Two level beams carry a painting robot across a spray booth; please design the beam. It spans between two upright wall plates whose inner faces are 2,326 mm apart, and is welded to both. Measured from the middle of its length, a steel plate 400 mm wide is welded centrally to its front face. The plate covers a band 90 mm high and needs a ledge beside it for the weld.

The robot's weight and overhang put at most 0.9 kN downwards and 1.9 kN level on the middle of each beam. The gun hangs far out, so sag matters more than strength: keep the middle within 1.5 mm. Air is full of paint mist. Hoses will be strapped along the top. We need 600 a year.

The load comes from two directions at once, so a square tube suits it: equally stiff both ways, closed against paint mist, and flat where the plate and hoses lie. I take 100 × 100 × 4 mm in S235. It reaches 10 mm past the 90 mm band, which leaves room for the weld along its rounded corner.

Treating the ends as free to tilt, 1.9 kN bends it by 1,900 × 2,326³ / (48 × 210,000 × 2.26 × 10⁶) = 1.05 mm. The downward load adds 0.5 mm at right angles, so the middle moves 1.2 mm in all. The welded ends will reduce that. Stress at the corner is (1,105 + 523) N m / 45,300 mm³ = 36 MPa, so stiffness sets the section and a stronger steel would gain nothing.

The tube is sawn square to 2,326 mm and has no holes. It is painted with the welded frame.

The part in build123d (millimetres):

```python
"""Cross beam."""

from build123d import *

SPAN = 2350
BEAM = 100
BEAM_WALL = 4
BEAM_RADIUS = 8
END_THICK = 12

with BuildPart() as beam:
    with BuildSketch(Plane.YZ):
        RectangleRounded(BEAM, BEAM, BEAM_RADIUS)
        RectangleRounded(BEAM - 2 * BEAM_WALL, BEAM - 2 * BEAM_WALL, BEAM_RADIUS - BEAM_WALL, mode=Mode.SUBTRACT)
    extrude(amount=SPAN / 2 - END_THICK, both=True)

result = beam.part
```
